Please design a forearm and hand in one for a small sparring robot. It pushes opponents and props the robot up; it never grips. Datum: the elbow axis, along y, with x outward and z up while the arm hangs.

A servo horn at y -26.5 and a free hub at y 26.5 carry the part. Both face outwards, with a 9.8 mm boss and four 2 mm screws on a 16 mm circle. The servo between them stays with the upper arm, and its outer end sweeps a radius of 34.2 mm about the axis. The hand swings 20 degrees outward and 140 degrees inward. It must pass the upper arm, whose own cheeks also lie 26.5 to 27.5 mm to either side of the middle. The upper arm's lower end is 11.5 mm above the axis and runs from x -3 to x 29.

The tip should reach at least 60 mm below the elbow. The servo stalls at 0.85 N m, and the hand also carries 0.1 kg. Expect falls onto it. A thin decorative film, 47 x 30 mm, goes on the outer face. We need 800 a year, the same for left and right.

The hand needs two cheeks for horn and hub, and one surface that joins them and does the pushing. I cut it from 1 mm 5052 and fold the cheeks from a sloping web. Since it is symmetrical across the fork, it fits either arm.

The web starts at x 28.5, z -22, where its inner face is about 35 mm from the axis, just outside the servo's 34.2 mm sweep. From there it leans inward by 20 degrees for 49 mm, so the hand narrows towards its tip.

The cheeks pass below the upper arm's end. At 20 degrees outward their heel stays over 3 mm clear of it, and at 140 degrees inward the hollow beside the eye leaves over 1 mm at its corner.

The tip lies 71 mm below the axis. A stalled servo pushes there with 0.85 / 0.071 = 12 N.

The web has a 39 x 40 mm window. The film is 8 mm longer than that, so it has a 4 mm seat at each end. The cheeks have a window too, and two 14 mm slots in each fold ease the bend. Each cheek also has a 2.2 mm hole near its tip.

The part in CadQuery (millimetres):

```python
"""Hand."""

import math
import cadquery as cq

SHEET = 1.0
FOLD = 2 * SHEET  # from a fold's start to the outer face of its flange; the inside radius is one thickness
CLEAR_M2 = 2.2
SPAN = 26.5  # to the inner face of a cheek
HALF = SPAN + SHEET
HORN_D = 20
HORN_CIRCLE = 16
PIVOT_HOLE = 10
HORN_HOLES = [(HORN_CIRCLE / 2 * x, HORN_CIRCLE / 2 * y) for x, y in ((1, 0), (0, 1), (-1, 0), (0, -1))]
HAND = 66
EYE = HORN_D / 2
FOLD_MARK = 1.5
HAND_WEB_AT, HAND_WEB_LEAN, HAND_WEB_L, HAND_WEB_WINDOW = (28.5, -22), 20, 49, (39, 40)
HAND_FOLD_SLOTS = [(5, 19), (30, 44)]
HAND_INNER = [(20, -7, 7.5), (0, 0, EYE), (-6.5, -13, -4), (3, -28, 10), (-1.5, -67.5, 3.5), (5.5, -68, 3)]
HAND_WINDOW = [(17, -9, 5), (9.5, -11.5, 4.5), (9.5, -28, 10), (4, -54.5, 3.3), (12, -19, 10)]


def outline(workplane, circles):
    """Draws a wire of arcs on these circles and the lines tangent to them."""
    lines = []
    for (x0, y0, r0), (x1, y1, r1) in zip(circles, circles[1:] + circles[:1]):
        turn = math.atan2(y1 - y0, x1 - x0) - math.acos((r0 - r1) / math.hypot(x1 - x0, y1 - y0))
        u, v = math.cos(turn), math.sin(turn)
        lines.append(((x0 + u * r0, y0 + v * r0), (x1 + u * r1, y1 + v * r1)))
    wire = workplane.moveTo(*lines[0][0])
    for (_, end), (following, _) in zip(lines, lines[1:] + lines[:1]):
        wire = wire.lineTo(*end)
        if math.dist(end, following) > 1e-4:
            wire = wire.tangentArcPoint(following, relative=False)
    return wire.close()


def cheek(y, edge):
    """A cheek that takes a horn or an idler hub, from y toward -Y."""
    sketch = outline(cq.Workplane("XZ", origin=(0, y, 0)), edge)
    return (
        outline(sketch, HAND_WINDOW)
        .pushPoints([(0, 0)])
        .circle(PIVOT_HOLE / 2)
        .pushPoints(HORN_HOLES + [(0, -HAND)])
        .circle(CLEAR_M2 / 2)
        .extrude(SHEET)
    )


LEAN = math.radians(HAND_WEB_LEAN)
HAND_WEB = cq.Plane(
    origin=(HAND_WEB_AT[0], 0, HAND_WEB_AT[1]),
    xDir=(-math.sin(LEAN), 0, -math.cos(LEAN)),
    normal=(-math.cos(LEAN), 0, math.sin(LEAN)),
)

# the web with a fold along each side
root = HALF - FOLD
bend = SHEET * math.sqrt(0.5)
web = (
    cq.Workplane(cq.Plane(origin=HAND_WEB.origin, xDir=HAND_WEB.yDir, normal=HAND_WEB.xDir))
    .moveTo(-root, 0)
    .lineTo(root, 0)
    .threePointArc((root + 2 * bend, FOLD - 2 * bend), (HALF, FOLD))
    .lineTo(SPAN, FOLD)
    .threePointArc((root + bend, FOLD - bend), (root, SHEET))
    .lineTo(-root, SHEET)
    .threePointArc((-root - bend, FOLD - bend), (-SPAN, FOLD))
    .lineTo(-HALF, FOLD)
    .threePointArc((-root - 2 * bend, FOLD - 2 * bend), (-root, 0))
    .close()
    .extrude(HAND_WEB_L)
)

# slots in the folds
for x0, x1 in HAND_FOLD_SLOTS:
    web = web.cut(
        cq.Workplane(HAND_WEB)
        .pushPoints([((x0 + x1) / 2, s * HALF) for s in (-1, 1)])
        .rect(x1 - x0, 2 * FOLD)
        .extrude(FOLD)
    )

# window and fold marks
window = cq.Sketch().rect(*HAND_WEB_WINDOW).vertices().fillet(3)
web = web.cut(cq.Workplane(HAND_WEB).center(HAND_WEB_L / 2, 0).placeSketch(window).extrude(FOLD))
web = web.cut(
    cq.Workplane(HAND_WEB)
    .pushPoints([(HAND_WEB_L / 2 + s * (HAND_WEB_L + HAND_WEB_WINDOW[0]) / 4, 0) for s in (-1, 1)])
    .circle(FOLD_MARK / 2)
    .extrude(FOLD)
)

fold_ends = [HAND_WEB.toWorldCoords((along, 0, FOLD)) for along in (HAND_WEB_L, 0)]
edge = HAND_INNER + [(p.x, p.z, 0) for p in fold_ends]

result = web.union(cheek(HALF, edge)).union(cheek(-SPAN, edge))
```
